Four posts hold the roof of a racing quadcopter over its deck, with 28 mm between the facing sides of the two plates. Each post takes an M3 × 8 screw at either end, through a plate 2 mm thick, so 6 mm of screw enters it. The screws are tightened to about 0.5 N m, and the pilot must be able to hold the post meanwhile. A side plate stands 4.25 mm from the axis of each front post, and motor leads pass close by. Light weight matters, the air is dry, and 8,000 posts are needed a year.

Hexagon bar in 6061-T6, 5 mm across flats, gives the pilot a spanner grip at no extra cost. Its corners reach 2.9 mm from the axis and clear the side plate by 1.4 mm.

Each end is faced to the 28 mm length and tapped M3 to 7 mm depth, 1 mm more than the screw uses, with the drill running on to 9 mm. The hexagon stays full for 5 mm at each end, and between the ends the post is turned down to a 4.7 mm round waist.

The weakest section is where the waist meets the end of the thread: 4.7 mm outside and 3 mm inside. Tightening at 0.5 N m twists it with about 29 MPa, under a fifth of the alloy's yield in shear. Anodising protects the surface.

The model, in build123d:

```python
"""Standoff."""

from build123d import *

STANDOFF_H = 28
STANDOFF_AF, STANDOFF_WAIST, STANDOFF_END = 5, 4.7, 5
STANDOFF_THREAD, STANDOFF_HOLE = 7, 9


def turned(points):
    """The half section of a round piece, from (radius, height) points."""
    with BuildSketch(Plane.XZ) as section:
        Polygon(*points, align=None)
    return section.sketch


outer, waist = STANDOFF_AF * 0.6, STANDOFF_WAIST / 2
low, high, slope = STANDOFF_END, STANDOFF_H - STANDOFF_END, 2
with BuildPart() as standoff:
    with BuildSketch():
        RegularPolygon(STANDOFF_AF / 2, 6, major_radius=False)
    extrude(amount=STANDOFF_H)
    revolve(turned([(outer, low), (waist, low + slope), (waist, high - slope), (outer, high)]), Axis.Z, mode=Mode.SUBTRACT)
    for end, way in ((0, 1), (STANDOFF_H, -1)):
        hole = [(0, 0), (1.5, 0), (1.5, STANDOFF_THREAD), (1.25, STANDOFF_THREAD), (1.25, STANDOFF_HOLE), (0, STANDOFF_HOLE + 0.75)]
        revolve(turned([(r, end + way * z) for r, z in hole]), Axis.Z, mode=Mode.SUBTRACT)

result = standoff.part
```
